The lower end of a servo housing needs a cover that protects the circuit board and comes off for trimming and repair. Heights are from the seam, downward; y runs from the centre toward the cable end.
- Housing at the seam: 19.74 x 40.44 mm outside, 17.5 x 38.3 inside. Its lips, 0.5 thick along the inner edge, reach 0.6 down between the corners.
- Four 2 mm screws on 15.6 x 36.2, heads 3.8 across and 1.6 high, clamp the housing through this part; their heads bear 4.2 down.
- Board 16.4 wide, from y -18.4 to 17.8, but only 10.6 wide beyond y ±15.6, where its corners are cut out round the screws; its underside 1.8 down, with parts up to 1.3 high on it. The board must not sag when its lead is pulled.
- Motor's rear boss, 4.9 across at y -10.2, ends 2.5 down.
- Rubber lead exit at the +y end: opening 6.8 x 3.2, its centre 0.15 above the seam. The rubber's neck is 7.05 x 3.7 when free.
- Heads included, no more than 9 deep.
- 200,000 a year; -15 to 70 °C.

A shallow tray does all of this, and at 200,000 a year a two-plate mould makes it in one shot. PA6-GF30 stays stiff under four screw heads.

- The tray is 4.5 mm deep with a 1.2 mm floor. That leaves 1.5 mm under the board for its parts and 0.8 mm under the motor's boss.
- Solid columns fill the corners, so the screws press on 4.2 mm of plastic and not on a thin floor. The heads sit in recesses 0.3 mm deep and stand 1.3 mm proud, 5.8 mm below the seam in all.
- Six small ribs end 0.2 mm under the board. They catch it if it is pushed down, yet never strain its solder joints when the cover closes.
- A rebate with 0.1 mm of play on each side takes the housing's lips and covers the seam.
- The notch in the end wall forms the lower part of the lead opening and pinches the rubber as the screws pull up.
- The lower outside edge is rounded by 0.5 mm.

The part in CadQuery (millimetres):

```python
"""Bottom cover. Here z counts upward from the tray's underside, so the seam is at z = 4.5."""

import math
import cadquery as cq

WIDTH = 20.1
LENGTH = 40.8
CORNER_R = 1.1
EDGE_R = 0.5
DRAFT = 0.5
COVER_SEAM = 4.5
TOP_SEAM = 24.9
WALL, INSIDE_R = 1.2, 0.35
LOWER_ROOM = (17.2, 38)  # the housing's inside at its ceiling, z = DECK_UNDER
DECK_UNDER = 21.5
LOWER_LIP_H, LOWER_LIP_W, LIP_PLAY = 0.6, 0.5, 0.1
SCREW_PITCH = (15.6, 36.2)
SCREW_RECESS = 0.3
SCREW_CLEAR = 2.2
COLUMN_R = 2
END_PLAY = 0.2
MOTOR_L = 18
BOARD_T = 0.8
BOARD_TOP = DECK_UNDER - MOTOR_L
BOARD_RIB, BOARD_RIB_PITCH = (1.8, 0.8), (16.1, 13.5)
LEAD_Z = 4.65
NECK_W = 6.8
NECK_H = 3.2
COLUMN_PITCH = (SCREW_PITCH[0] + 4, SCREW_PITCH[1] + 4)
COLUMN_SIZE = 4 + 2 * COLUMN_R


def lean(height):
    """What the draft takes off a wall over that height."""
    return height * math.tan(math.radians(DRAFT))


def case_outline(inset=0):
    return (
        cq.Sketch()
        .rect(WIDTH - 2 * inset, LENGTH - 2 * inset)
        .vertices()
        .fillet(CORNER_R - inset)
        .reset()
    )


def drafted(outline, z, depth):
    """The outline at height z, extruded up or down by depth and narrowing by the draft."""
    return cq.Workplane("XY", origin=(0, 0, z)).placeSketch(outline).extrude(depth, taper=DRAFT)


def room(width, length, mouth, depth, radius=INSIDE_R):
    """A room of the case from the height of its mouth, down by depth, with a screw column in each corner."""
    x = SCREW_PITCH[0] / 2 - COLUMN_R + 0.1
    y = SCREW_PITCH[1] / 2 - COLUMN_R + 0.1
    outline = (
        cq.Sketch()
        .rect(width, length)
        .rarray(*COLUMN_PITCH, 2, 2)
        .rect(COLUMN_SIZE, COLUMN_SIZE, mode="s")
        .reset()
        .vertices(cq.selectors.BoxSelector((-x, -y, -1), (x, y, 1)))
        .fillet(COLUMN_R)
        .reset()
    )
    if radius:
        outline = outline.vertices("<X or >X or <Y or >Y").fillet(radius + 0.15).reset()
    hollow = drafted(outline, mouth, depth)
    if radius:
        hollow = hollow.faces("<Z").edges().fillet(radius)
    return hollow


def grommet_notch(outward=1):
    return (
        cq.Workplane("XZ", origin=(0, LENGTH / 2 + outward, LEAD_Z))
        .rect(NECK_W, NECK_H)
        .extrude(outward + 2)
        .edges("|Y")
        .fillet(1)
    )


def lower_room(z):
    """Width and length of the housing's inside at that height."""
    return [size + 2 * lean(DECK_UNDER - z) for size in LOWER_ROOM]


width, length = lower_room(COVER_SEAM)
cover = (
    drafted(case_outline(lean(TOP_SEAM - COVER_SEAM)), COVER_SEAM, -COVER_SEAM)
    .faces("<Z")
    .edges()
    .fillet(EDGE_R)
)

# corner recesses for the screw heads
recesses = (
    cq.Workplane("XY")
    .rarray(*COLUMN_PITCH, 2, 2)
    .rect(COLUMN_SIZE, COLUMN_SIZE)
    .extrude(SCREW_RECESS)
    .edges("|Z")
    .fillet(COLUMN_R)
)
cover = cover.cut(recesses)

# Room under the board, rebate for the lips, and the ribs that back the board
cover = cover.cut(room(width - 0.2, length - 0.2, COVER_SEAM, WALL - COVER_SEAM))
rebate = 2 * (LOWER_LIP_W + LIP_PLAY)
cover = cover.cut(room(width + rebate, length + rebate, COVER_SEAM, -LOWER_LIP_H - END_PLAY, 0))
ribs = (
    cq.Workplane("XY", origin=(0, 0, WALL))
    .rarray(*BOARD_RIB_PITCH, 2, 3)
    .rect(*BOARD_RIB)
    .extrude(BOARD_TOP - BOARD_T - END_PLAY - WALL)
)
cover = cover.union(ribs)

cover = cover.cut(grommet_notch())

screw_hole = cq.Solid.makeCone(SCREW_CLEAR / 2, SCREW_CLEAR / 2 + lean(COVER_SEAM), COVER_SEAM)
screw_holes = (
    cq.Workplane("XY")
    .rarray(*SCREW_PITCH, 2, 2)
    .eachpoint(lambda loc: screw_hole.moved(loc))
)
cover = cover.cut(screw_holes)

result = cover
```
